A 4.8 kg battery, 198 mm wide, 168 mm long and 80 mm high, is pulled out of a robot to the rear by its strap, with about 20 N. It must slide on something other than the bare galvanised tray, and two such pieces carry it, 70 mm to each side of the centre line. Measured from the tray's top face, screw heads in the battery's way behind the tray rise to 1.3 mm, and an insulated roof hangs at 82.5 mm. The tray's flat is 168 mm long under the battery. The place is dry, and 2,000 pieces are needed a year.

Height decides this part. The battery's underside must pass over heads at 1.3 mm, and its top must stay below 82.5 mm, so the runner can be between 1.3 and 2.5 mm thick. A 2 mm sheet leaves 0.7 mm over the heads and 0.5 mm under the roof.

I take ABS sheet, die-cut and bonded to the tray. With a friction of about 0.4 the pull is 4.8 × 9.81 × 0.4 = 19 N, which fits the strap's 20 N; the real value needs a try.

Each strip is 20 mm wide and 160 mm long, so it stops 4 mm short of both ends of the battery and supports nearly all its length. The corners are rounded to 4 mm, which leaves no sharp tip to lift. The pressure is under 0.01 MPa, so width is a matter of steadiness and bonding area.

The part in CadQuery (millimetres):

```python
"""Battery runner. The battery slides on two of these, clear of the casters' screws."""

import cadquery as cq

RUNNER = (20, 160, 2)

result = (
    cq.Workplane("XY")
    .box(*RUNNER, centered=(True, True, False))
    .edges("|Z")
    .fillet(4)
)
```
